A trumpet's tuning slide has two parallel legs, 62 mm apart, with a cross rod between them that the player pulls on. This part holds one end of the rod on one leg; two are needed per trumpet, 2,000 a year.

Measure from the leg's axis. The leg carries a ferrule 13.7 mm outside, plain for 7.1 mm of its length and then raised in a bead. The rod is 3.5 mm thick, square to the leg, and its end lies 9.5 mm from the axis. In the soldering fixture the legs may come out up to 1 mm closer than nominal, and the rod must not force them apart.

A 50 N pull at the rod's middle puts 25 N sideways on the holder's mouth, plus about 0.2 N m from the rod's bending. Hands touch it constantly.

The fixture should set the legs and the rod should follow, so this is a blind socket that leaves the rod free until it is soldered. The hole is 3.6 mm, 0.1 mm over the rod, and its floor lies 9 mm from the leg's axis. That leaves 0.5 mm behind each rod end, or 1 mm in all, which covers the scatter. The rod still enters by 5.5 mm.

The barrel is 5.8 mm outside, giving a 1.1 mm wall, and ends in a chamfer 15 mm from the leg's axis. At the hole's floor the moment is 25 x 6 + 200 = 350 N mm, on a section modulus of 16.3 mm³: 21 MPa.

Its diamond foot is 6 mm long, to stay clear of the bead, and 12 mm wide around the ferrule for joint area. I have it investment-cast in CC754S brass with a cored hole, drill the hole to size, and silver-plate it after soldering.

The part in OpenSCAD (millimetres):

```openscad
// Brace socket.

$fn = 96;

FERRULE_D = 13.7;
FOOT = 1.2;                                 // thickness of the diamond feet
BRACE_HOLE = 3.6;
BRACE_SEAT = 9;
BRACE_SOCKET = 15;

// The tube along x that a foot lies on.
module seat(d, length) {
    rotate([0, 90, 0])
        cylinder(d = d, h = length, center = true);
}

// A diamond wrapped on the +y side of a seat.
module diamond_foot(d, length, width) {
    intersection() {
        rotate([-90, 0, 0])
            linear_extrude(20)
                polygon([[-length / 2, -0.7], [0, -width / 2], [length / 2, -0.7],
                         [length / 2, 0.7], [0, width / 2], [-length / 2, 0.7]]);
        seat(d + 2 * FOOT, length + 2);
    }
}

// The round socket along y, chamfered at its mouth, with a blind hole.
module socket(r, chamfer) {
    rotate([-90, 0, 0])
        rotate_extrude()
            polygon([[0, 5], [r, 5],
                     [r, BRACE_SOCKET - chamfer], [r - chamfer, BRACE_SOCKET],
                     [BRACE_HOLE / 2, BRACE_SOCKET], [BRACE_HOLE / 2, BRACE_SEAT],
                     [0, BRACE_SEAT]]);
}

difference() {
    union() {
        socket(2.9, 0.6);
        diamond_foot(FERRULE_D, 6, 12);
    }
    seat(FERRULE_D, 14);
}
```
